This is the middle housing, and the grip, of an outdoor 230 V adapter. Datum: the back of the socket's flange, measured rearward along the axis; 0 degrees is to the right seen from the front, 90 up.
- Socket: flange 50 mm square with a top tab 24 mm wide that reaches 37.6 mm above the axis; four 3.5 x 12 mm screws on a 38 mm square; a 1.2 mm foam seal to be squeezed to 0.8. Its insert, 43.2 mm across for 9 mm, then 40.8, reaches 43 mm; wires coil behind.
- Plug front: enters from behind, then turns 41 degrees toward higher angles. Three lugs, radius 24.1 mm on a rim of 22.7 (21.1 inside), lie at 56.6 to 60.2 mm. When locked they span -11 to +19.3 degrees from 93, 220 and 326. Sprung catches at the first and last, 32.5 to 38.5 degrees before those angles, reach radius 25.5. It must enter one way only.
- A 38 x 2 mm O-ring lies on the plug front at 62.5 mm.
- The supply coupler's lid hooks on at 27.5 mm, 24 to 30 mm above the axis.

Pull: 150 N. 100,000 a year.

A closed tube has no lengthwise seam to leak. It is moulded in PA6 V0, tough when dropped and flame-retardant, with 2.4 mm walls. A square flange blends into a round waist with three shallow grooves.

At the front, bosses with 2.8 mm pilot holes let the screws form their threads. A 5.4 mm collar on each stands 0.8 mm high and sets the foam's squeeze.

At the rear, a ring 52 mm across has three slots, 16 mm wide, with ledges 2.3 mm thick behind the lugs. Each lug bears on about 10 mm², so 50 N gives 5 MPa. Bending is harder on the ledge: the slot leaves it as a bridge 16 mm long and 3 mm wide, but at the end where the lug comes in only the ring's 1.7 mm wall holds it. There 50 N over the middle 10 mm gives 87 N mm on 1.5 mm³, about 58 MPa. Moist PA6 yields near 40 MPa and the O-ring's push comes on top, so the part as drawn misses the 150 N pull. Each slot needs a post 3 mm wide in its middle, as thick as the ring's wall, with the ledge left out inside it so that the mould still opens. On the two spans of 6.5 mm the bending stress falls below 20 MPa, while the bearing pressure rises to about 7 MPa. The 150 N pull must then be tried on moist mouldings. The slots' ends stop the turn, and windows beside them receive the catches. A rib narrows one gap, so only the lug without a catch enters there.

Inside, a skirt ends 1.6 mm from the O-ring's seat and squeezes it by 20 percent. The lid's lug is 6 mm wide, braced, and cored from both sides to avoid a thick lump. Slots and windows open outward, so slides can form them.

The part in CadQuery (millimetres):

```python
"""Body. z is the axis: 0 is the front of the socket's flange, 3 mm ahead of the brief's datum, and z falls toward the rear. Seen from the front, +x is to the right and +y up."""

from math import hypot

import cadquery as cq

DRAFT = 0.6
FLANGE, FLANGE_R, FLANGE_T = 50, 4, 3
SCREW_SQUARE = 38
SCREW_L = 12
SCREW_HOLE = 3.8
PILOT_D = 2.8
SCREW_BOSS = 7
GASKET_GAP = 0.8
GASKET_STOP = 5.4
BLOCK_W = 24
BODY_FRONT, PLATE_T, TAB_TOP, BODY_WALL = -FLANGE_T - GASKET_GAP, 2, 36.6, 2.4
FLARE_END, FLARE_R, WAIST_END, WAIST_R = -21, 23.4, -46.5, 23
GROOVES, GROOVE_R, GROOVE_DEEP = (-27, -34, -41), 2.2, 0.6
SHOULDER_Z, SHOULDER_R, RING_R, RING_FRONT, BODY_END = -53.6, 24.3, 26, -55, -65.5
LUG_W, LUG_TOP, LUG_FRONT, LUG_BACK, LUG_FOOT = 6, 30.3, -30.5, -35.2, -42.5  # the coupler's lid hooks behind it
SLOTS, SLOT_W, SLOT_Z = (93, 220, 326), 16, (-63.2, -59.3)
WINDOW_LAG, WINDOW_W, WINDOW_SILL = 32.5, 6.2, -63.6
TWIST = 41
RING_IN = 24.3
LEDGE_R = 23
LOCK_TAIL = -11
LOCK_NOSE = 19.3
KEY_RIB = (SLOTS[0] + LOCK_NOSE + 2, SLOTS[1] + LOCK_TAIL - TWIST - 2)
SKIRT_R = 20.9
SKIRT_IN = 19.1
SEAL_GAP = 1.6


def turned(*profile, start=0, arc=360):
    """A profile of (r, z) revolved about z."""
    return (
        cq.Workplane("XZ")
        .polyline(profile)
        .close()
        .revolve(arc, (0, 0, 0), (0, 1, 0))
        .rotate((0, 0, 0), (0, 0, 1), start)
    )


def flare(inset):
    """The square flange plate, and from it to the round waist."""
    half = FLANGE / 2 - inset
    flat = half - (FLANGE_R - inset / 2)
    square = (
        cq.Workplane("XY", origin=(0, 0, BODY_FRONT - PLATE_T))
        .moveTo(half, -flat)
        .lineTo(half, flat)
        .tangentArcPoint((flat, half), relative=False)
        .lineTo(-flat, half)
        .tangentArcPoint((-half, flat), relative=False)
        .lineTo(-half, -flat)
        .tangentArcPoint((-flat, -half), relative=False)
        .lineTo(flat, -half)
        .tangentArcPoint((half, -flat), relative=False)
        .close()
    )
    waist = (
        cq.Workplane("XY", origin=(0, 0, FLARE_END))
        .transformed(rotate=(0, 0, -57))  # the circle's seam lies below a flat side
        .circle(FLARE_R - inset)
    )
    loft = cq.Solid.makeLoft([square.val(), waist.val()], True)
    return square.extrude(PLATE_T).union(cq.Workplane(obj=loft))


def slot_box(angle, width, z, shift=0):
    """A block through the ring's wall, from z up to the top of the slots."""
    return (
        cq.Workplane("XY", origin=(RING_R, shift, z))
        .box(10, width, SLOT_Z[1] - z, centered=(True, True, False))
        .rotate((0, 0, 0), (0, 0, 1), angle)
    )


bore = FLARE_R - BODY_WALL

# Waist and ring; inside the ring a skirt presses on the joint seal
outline = [
    (bore, FLARE_END),
    (FLARE_R, FLARE_END),
    (WAIST_R, WAIST_END),
    (WAIST_R - GROOVE_DEEP, WAIST_END - 1),
    (SHOULDER_R, SHOULDER_Z),
    (RING_R, RING_FRONT),
    (RING_R, BODY_END),
    (RING_IN + 0.07, BODY_END),
    (RING_IN, SLOT_Z[1]),
    (LEDGE_R - 0.05, SLOT_Z[1]),
    (LEDGE_R - 0.1, RING_FRONT),
    (SKIRT_R + 0.1, RING_FRONT),
    (SKIRT_R, BODY_END + SEAL_GAP),
    (SKIRT_IN, BODY_END + SEAL_GAP),
    (SKIRT_IN + 0.1, RING_FRONT),
    (bore - 0.35, SHOULDER_Z + 2),
]
grooves = []
for z in GROOVES:
    surface = FLARE_R + (WAIST_R - FLARE_R) * (z - FLARE_END) / (WAIST_END - FLARE_END)
    grooves.append((surface + GROOVE_R - GROOVE_DEEP, z))
section = (
    cq.Sketch()
    .polygon([*outline, outline[0]])
    .vertices(cq.selectors.NearestToPointSelector((RING_R, RING_FRONT, 0)))
    .fillet(2.5)
    .reset()
    .push(grooves)
    .circle(GROOVE_R, mode="s")
    .reset()
)
body = cq.Workplane("XZ").placeSketch(section).revolve(360, (0, 0, 0), (0, 1, 0))

# Flange and flare, hollow between four screw bosses
tab = (
    cq.Workplane("XY", origin=(0, 0, BODY_FRONT - PLATE_T))
    .box(BLOCK_W, TAB_TOP, PLATE_T, centered=(True, False, False))
    .edges("|Z")
    .fillet(1.2)
)
tab_back = (  # draft on the back of the tab
    cq.Workplane("XZ", origin=(0, TAB_TOP - 0.3, BODY_FRONT - PLATE_T))
    .polyline([(0.2 - BLOCK_W / 2, 0.1), (0.2 - BLOCK_W / 2, 0), (0, -0.15), (BLOCK_W / 2 - 0.2, 0), (BLOCK_W / 2 - 0.2, 0.1)])
    .close()
    .extrude(TAB_TOP - FLARE_R)
)
bosses = (
    cq.Workplane("XY", origin=(0, 0, BODY_FRONT))
    .polarArray(hypot(SCREW_SQUARE, SCREW_SQUARE) / 2 + 5, 45, 360, 4)
    .slot2D(10 + SCREW_BOSS, SCREW_BOSS)
    .extrude(FLARE_END - BODY_FRONT, taper=-DRAFT)
)
hollow = flare(BODY_WALL).cut(bosses)
body = body.union(flare(0).union(tab).union(tab_back).cut(hollow))

# blind pilot holes; the screws draw the socket flange down onto their collars
collars = (
    cq.Workplane("XY", origin=(0, 0, BODY_FRONT))
    .rarray(SCREW_SQUARE, SCREW_SQUARE, 2, 2)
    .circle(GASKET_STOP / 2)
    .extrude(GASKET_GAP)
)
pilot = turned(
    (0, -FLANGE_T),
    (SCREW_HOLE / 2, -FLANGE_T),
    (PILOT_D / 2, BODY_FRONT),
    (PILOT_D / 2 - 0.07, 0.6 - SCREW_L),
    (0.7, -SCREW_L - 1),
    (0, -SCREW_L - 1),
).val()
pilots = cq.Workplane("XY").rarray(SCREW_SQUARE, SCREW_SQUARE, 2, 2).eachpoint(lambda loc: pilot.moved(loc))
body = body.union(collars).cut(pilots)

# Lug with its brace, cored from both sides
lug = (
    cq.Workplane("YZ")
    .polyline([(WAIST_R - 1, LUG_FRONT), (WAIST_R - 1, LUG_FOOT), (LUG_TOP, LUG_BACK), (LUG_TOP, LUG_FRONT)])
    .close()
    .extrude(LUG_W / 2, both=True)
    .edges("not <Y")
    .fillet(0.4)
)
for x in (0.8, -LUG_W - 0.8):
    lug = lug.cut(
        cq.Workplane("YZ", origin=(x, 0, 0))
        .polyline([(FLARE_R, LUG_FRONT - 1.8), (FLARE_R, LUG_FOOT + 3), (LUG_TOP - 1.8, LUG_BACK + 1.3), (LUG_TOP - 1.8, LUG_FRONT - 1.8)])
        .close()
        .extrude(LUG_W)
    )
body = body.union(lug)

# Twist lock: at each slot a ledge, an end stop and a window; the first and last windows take the catches, the middle one stays empty
ledge = ((LEDGE_R + 0.07, BODY_END), (RING_R - 1, BODY_END), (RING_R - 1, SLOT_Z[1]), (LEDGE_R, SLOT_Z[1]))
for angle in SLOTS:
    body = body.union(turned(*ledge).intersect(slot_box(angle, SLOT_W + 1.3, BODY_END, shift=0.65)))
    body = body.cut(slot_box(angle, SLOT_W, SLOT_Z[0]))
    body = body.cut(slot_box(angle - WINDOW_LAG, WINDOW_W, WINDOW_SILL))

# A rib leaves one gap only as wide as the lug without a catch, so that the plug front enters one way
body = body.union(turned(*ledge, start=KEY_RIB[0], arc=KEY_RIB[1] - KEY_RIB[0]))

result = body
```
